Two identical discs, facing each other, carry the rollers of a mecanum wheel. Design that disc for a right-handed wheel; 80 a year.

Datum: the wheel axis and the wheel's mid-plane. The discs' outer faces lie 25 mm to either side. Nine rollers are evenly spaced, their middles 40.5 mm from the axis. Each lies at 45 degrees to the wheel axis; seen from outside, its near end leans anticlockwise. A roller is 19 mm thick in the middle and 13 mm at its ends. It turns on a 46 mm sleeve, which an M3 screw clamps between the two discs.

Each disc is centred on a spigot 24.8 mm across and 1.8 mm high, and held by three M5 screws, evenly spaced on a 47.5 mm circle.

One roller may take 90 N from the floor and 45 N along its own axis.

The roller screw needs a seat square to its axis, so the disc has nine tabs bent inward by 45 degrees. Laser and brake make that from one flat blank, with no tool to pay for. 5052-H32 takes the bend at an inside radius equal to its 2 mm thickness.

The tabs are 12.8 mm wide, with the screw hole about 11 mm from the flat web, measured round the bend. The 90 N acts in the tab's plane and gives 18 MPa. The 45 N bends it the weak way, but sleeve and screw tie two tabs together, so each sees about 29 MPa.

A small round notch beside each bend keeps it from tearing into the web. The 25 mm bore fits the spigot with 0.2 mm of play. There are six 5.5 mm holes, of which the wheel uses three.

CAD program (CadQuery, mm):

```python
"""Right disc."""

import math
import cadquery as cq

CLEAR = {2.5: 2.7, 3: 3.4, 4: 4.5, 5: 5.5, 6: 6.6}
WHEEL_D = 100
WHEEL_W = 50
DISC_BORE = 25
BOLT_CIRCLE = 47.5
DISC_T, DISC_BEND_R, TAB_ANGLE = 2, 2, 45
ROLLERS = 9
ROLLER_D = 19
SLEEVE_L = 46
ROLLER_CIRCLE = (WHEEL_D - ROLLER_D) / 2
TOOTH_SHOULDER, TAB_INNER, TAB_OUTER, TAB_TIP_R = (43.5, 1.5), 33.4, 46.2, 4  # along the roller's radius
NOTCH_R, NOTCH_AT = 1.1, 8
TAB_CORNER = (SLEEVE_L / 2 + DISC_T) / math.sin(math.radians(TAB_ANGLE)) - WHEEL_W / 2  # where the disc's face meets the tab's
TAB_SETBACK = (DISC_BEND_R + DISC_T) * math.tan(math.radians(TAB_ANGLE / 2))
BEND_START = TAB_CORNER - TAB_SETBACK
TAB_HOLE_AT = WHEEL_W / 2 / math.sin(math.radians(TAB_ANGLE)) - SLEEVE_L / 2 - DISC_T - TAB_SETBACK  # from the end of the bend


def polar(radius, angle):
    return radius * math.cos(math.radians(angle)), radius * math.sin(math.radians(angle))


WHEEL_HOLES = [polar(BOLT_CIRCLE / 2, 60 * k) for k in range(6)]


def disc_web():
    """The flat middle of a disc, as far as the bends."""

    def spot(r, t, n):
        c, s = polar(1, 360 * n / ROLLERS)
        return r * c - t * s, r * s + t * c

    web = cq.Workplane("XY").moveTo(*spot(*TOOTH_SHOULDER, 0))
    for k in range(ROLLERS):
        web = (
            web.lineTo(*spot(TAB_OUTER, BEND_START, k))
            .lineTo(*spot(TAB_INNER, BEND_START, k))
            .lineTo(*spot(TAB_INNER, NOTCH_AT, k))
            .threePointArc(
                spot(TAB_INNER - NOTCH_R, NOTCH_AT - NOTCH_R, k),
                spot(TAB_INNER - 2 * NOTCH_R, NOTCH_AT, k),
            )
            .lineTo(*spot(*TOOTH_SHOULDER, k + 1))
        )
    return (
        web.close()
        .extrude(-DISC_T)
        .pushPoints([(0, 0)])
        .hole(DISC_BORE)
        .pushPoints(WHEEL_HOLES)
        .hole(CLEAR[5])
    )


def disc_tab():
    """A tab from the end of its bend."""
    x, y = polar(TAB_TIP_R, 15)
    return (
        cq.Workplane("XY", origin=(0, BEND_START, 0))
        .moveTo(ROLLER_CIRCLE - x, TAB_HOLE_AT + y)
        .lineTo(TAB_INNER, 0)
        .lineTo(TAB_OUTER, 0)
        .lineTo(ROLLER_CIRCLE + x, TAB_HOLE_AT + y)
        .threePointArc(
            (ROLLER_CIRCLE, TAB_HOLE_AT + TAB_TIP_R),
            (ROLLER_CIRCLE - x, TAB_HOLE_AT + y),
        )
        .close()
        .extrude(-DISC_T)
        .pushPoints([(ROLLER_CIRCLE, TAB_HOLE_AT)])
        .hole(CLEAR[3])
    )


def make_right_disc():
    """The outer face lies at z = 0; the tabs point anticlockwise and bend down."""
    hinge_z = -DISC_T - DISC_BEND_R
    bend = (
        cq.Workplane("XZ", origin=(0, BEND_START, 0))
        .moveTo((TAB_INNER + TAB_OUTER) / 2, -DISC_T / 2)
        .rect(TAB_OUTER - TAB_INNER, DISC_T)
        .revolve(TAB_ANGLE, (0, hinge_z, 0), (-1, hinge_z, 0))
    )
    leaf = disc_tab().rotate((0, BEND_START, hinge_z), (-1, BEND_START, hinge_z), TAB_ANGLE)
    tab = bend.union(leaf)
    disc = disc_web()
    for k in range(ROLLERS):
        disc = disc.union(tab.rotate((0, 0, 0), (0, 0, 1), 360 * k / ROLLERS))
    return disc


result = make_right_disc()
```
